Under each finger's first air bellows runs a flexible piece that ties the hand panel to the finger. The bellows pushes its two mounts apart with up to 18 N. This piece holds them together and folds over the knuckle, from straight to 70°.

Measure along the cloth from the centre of the first mount. The hand panel lies on top up to 11.5 or 12.5 mm, or as far as 18.5 mm on the index. The second mount is 14 mm long and centred at 40.4 mm. There the next strip, 20 mm wide, lies on top from 33.4 mm onward, and the mount's anchor is sewn through both. Neighbouring fingers are 20.5 mm apart.

One shape must serve all four fingers: 80,000 a year. It touches the skin and is washed.

I choose neoprene 2 mm thick with a smooth knit face. It folds over the knuckle without a hard crease and is soft on the skin. A steel-rule die cuts it.

The visible part is 20 mm wide, which just clears the next finger at 20.5 mm. The root narrows to 16 mm at its end under the hand panel. At the far end a 16 mm tab runs the full 14 mm under the second mount, so both rows of anchor stitches catch it. The tab is 2 mm narrower on each side than the strip above, which hides its edges, and its corners are rounded at 3 mm.

The narrowest section is 16 x 2 mm, so 18 N pulls it with about 0.6 MPa. Total length is 47.4 mm.

CAD program (build123d, mm):

```python
"""Knuckle backing."""

import functools
import math
from build123d import *

bellows_sizes = {"Knuckle bellows": (8, 33), "Middle bellows": (9, 33), "End bellows": (7, 25)}
rest_bends = {"Knuckle bellows": 35, "Middle bellows": 40, "End bellows": 40}
mount_len = 14
mount_h = 9
cloth = 2
knuckle_roll = 6
seam_ahead = 11.5
strip_w = 20
root_w = 16
lap_inset = 2
long_finger = ["Knuckle bellows", "Middle bellows", "End bellows"]
short_finger = ["Knuckle bellows", "End bellows"]
digits = {
    "thumb": ((39, 42, -18), (-4, 18.5, -85), short_finger),
    "index": ((48.5, 16, 0), (0, 0, 0), long_finger),
    "middle": ((55.5, -4.5, 0), (0, 0, 0), long_finger),
    "ring": ((54.5, -25, 0), (0, 0, 0), long_finger),
    "little": ((61, -45.5, -11.5), (0, 6, 0), short_finger),
}


def bend_radius(kind):
    return bellows_sizes[kind][1] / math.radians(rest_bends[kind])


def along(kind, s):
    """The frame s along the centre line of a bellows; straight before and after its folds."""
    radius, on = bend_radius(kind), min(max(s, 0), bellows_sizes[kind][1])
    return Pos(0, 0, -radius) * Rot(0, math.degrees(on / radius), 0) * Pos(s - on, 0, radius)


FOLDS = Pos(mount_len / 2, 0, mount_h)  # from the foot of a mount to the first fold after it


def stride(kind):
    """From the foot of the mount before a bellows to the foot of the mount after it."""
    return FOLDS * along(kind, bellows_sizes[kind][1]) * Pos(mount_len / 2, 0, -mount_h)


def pattern(corners):
    """A face from corners (x, y) or (x, y, radius)."""
    with BuildSketch() as sketch:
        Polygon(*[c[:2] for c in corners], align=None)
        for corner in corners:
            if len(corner) > 2:
                fillet(sketch.vertices().sort_by_distance(corner[:2])[0], corner[2])
    return sketch.face()


def mirrored(side):
    """The outline that has these corners on its left side."""
    return [*[(x, -y, *radius) for x, y, *radius in side], *side[::-1]]


class Panel:
    """Flat fabric, its outside at z = 0 of the frame base. Each run lists the faces (frame, inside radius) that it rolls on to, one after the other; a negative radius rolls outward."""

    def __init__(self, base, thick, *runs):
        self.base, self.thick, self.runs = base, thick, []
        for run in runs:
            flat, rolls = Location(), []
            for face, radius in run:
                plane, sign = Plane((base * flat).inverse() * face), math.copysign(1, radius)
                lean, angle = math.hypot(plane.z_dir.X, plane.z_dir.Y), math.acos(plane.z_dir.Z)
                reach = sign * (plane.z_dir.dot(plane.origin) / lean - self.centre(radius) * math.tan(angle / 2))
                start = Rot(0, 0, math.degrees(math.atan2(sign * plane.z_dir.Y, sign * plane.z_dir.X))) * Pos(reach, 0, 0)
                rolls.append((flat, start, angle * (abs(radius) + thick / 2), radius))
                flat = flat * start * self.curl(*rolls[-1][2:]) * Pos(-rolls[-1][2], 0, 0) * start.inverse()
            self.runs.append((rolls, flat))

    def centre(self, radius):
        """How far under the outside the axis of a roll lies."""
        return radius + self.thick if radius > 0 else radius

    def angle(self, s, radius):
        return math.degrees(s / (self.centre(radius) - self.thick / 2))

    def curl(self, s, radius):
        return Pos(0, 0, -self.centre(radius)) * Rot(0, self.angle(s, radius), 0) * Pos(0, 0, self.centre(radius))

    def at(self, x, y):
        """Where the pattern's point (x, y) comes to lie."""
        for rolls, _ in self.runs:
            for flat, start, allowance, radius in reversed(rolls):
                s, across, _ = (start.inverse() * Pos(x, y)).position
                if s > 0 and (rolls[0][1].inverse() * Pos(x, y)).position.X > 0:
                    on = min(s, allowance)
                    return flat * start * self.curl(on, radius) * Pos(-on, 0, 0) * start.inverse() * Pos(x, y)
        return Pos(x, y)

    def flat(self, frame, run=None, rolls=None):
        """A frame that lies on the face after so many rolls of a run (all, if not given), in the pattern."""
        if run is None:
            return self.base.inverse() * frame
        faces = [roll[0] for roll in self.runs[run][0]] + [self.runs[run][1]]
        return (self.base * faces[-1 if rolls is None else rolls]).inverse() * frame

    def drape(self, face, over=0):
        """The solid that a face of the pattern becomes, thicker by over on both sides."""
        low, high, parts = -self.thick - over, over, []
        slab = lambda faces, flat: [flat * Pos(0, 0, low) * Solid.extrude(f, (0, 0, high - low)) for f in faces]
        band = lambda start, a, b: start * Pos((a + b) / 2, 0) * Face.make_rect(b - a, 1000)
        common = lambda a, b: (a & b).faces() if a and (a & b) else []
        rest = face
        for rolls, last in self.runs:
            arm = Sketch(common(face, band(rolls[0][1], 0, 500)))
            rest = Sketch(common(rest, band(rolls[0][1], -500, 0)))
            for k, (flat, start, allowance, radius) in enumerate(rolls):
                parts += slab(common(arm, band(start, -500, 0)) if k else [], flat)
                for zone in common(arm, band(start, 0, allowance)):
                    zone, sections = start.inverse() * zone, []
                    box = zone.bounding_box()
                    for i in range(9):
                        s = box.min.X + box.size.X * i / 8
                        inside = min(max(s, box.min.X + 1e-6), box.max.X - 1e-6)
                        cut = (zone & Edge.make_line((inside, -500), (inside, 500))).bounding_box()
                        corners = [(0, cut.min.Y, low), (0, cut.max.Y, low), (0, cut.max.Y, high), (0, cut.min.Y, high)]
                        sections.append(flat * start * self.curl(s, radius) * Wire.make_polygon(corners))
                    parts.append(Solid.make_loft(sections))
                arm = Sketch(common(arm, band(start, allowance, 500)))
            parts += slab(arm.faces(), last)
        parts += slab(rest.faces(), Location())
        return parts[0].fuse(*parts[1:], tol=1e-4) if parts[1:] else parts[0]


class Cut:
    """A die-cut piece of fabric: how it drapes, its outline and its holes."""

    def __init__(self, panel, outline, holes=()):
        self.panel, self.outline, self.holes = panel, outline, holes

    def part(self):
        with BuildPart() as piece:
            add(self.panel.drape(pattern(self.outline)))
            for hole in self.holes:
                add(self.panel.drape(pattern(hole), over=0.5), mode=Mode.SUBTRACT)
        return piece.part


def under(kind, sunk_before, sunk_after, roll):
    """Fabric that runs under a bellows, and the foot of the next mount in its pattern. A sunk end lies under another layer."""
    after = stride(kind) * Pos(0, 0, -sunk_after)
    panel = Panel(Pos(0, 0, -sunk_before), cloth, [(after, roll)])
    return panel, panel.flat(after, 0).position.X


def lap(mount, width):
    """One side of the tab that goes under the next length."""
    return [(mount - mount_len / 2, width / 2), (mount - mount_len / 2, width / 2 - lap_inset), (mount + mount_len / 2, width / 2 - lap_inset, 3)]


@functools.cache
def knuckle_cut():
    """From under the hand panel to the first middle mount; the same on all four fingers."""
    panel, mount = under("Knuckle bellows", cloth, cloth, knuckle_roll)
    return Cut(panel, mirrored([(0, root_w / 2), (seam_ahead, strip_w / 2), *lap(mount, strip_w)]))


last = lambda digit: len(digits[digit][2])

result = knuckle_cut().part()
```
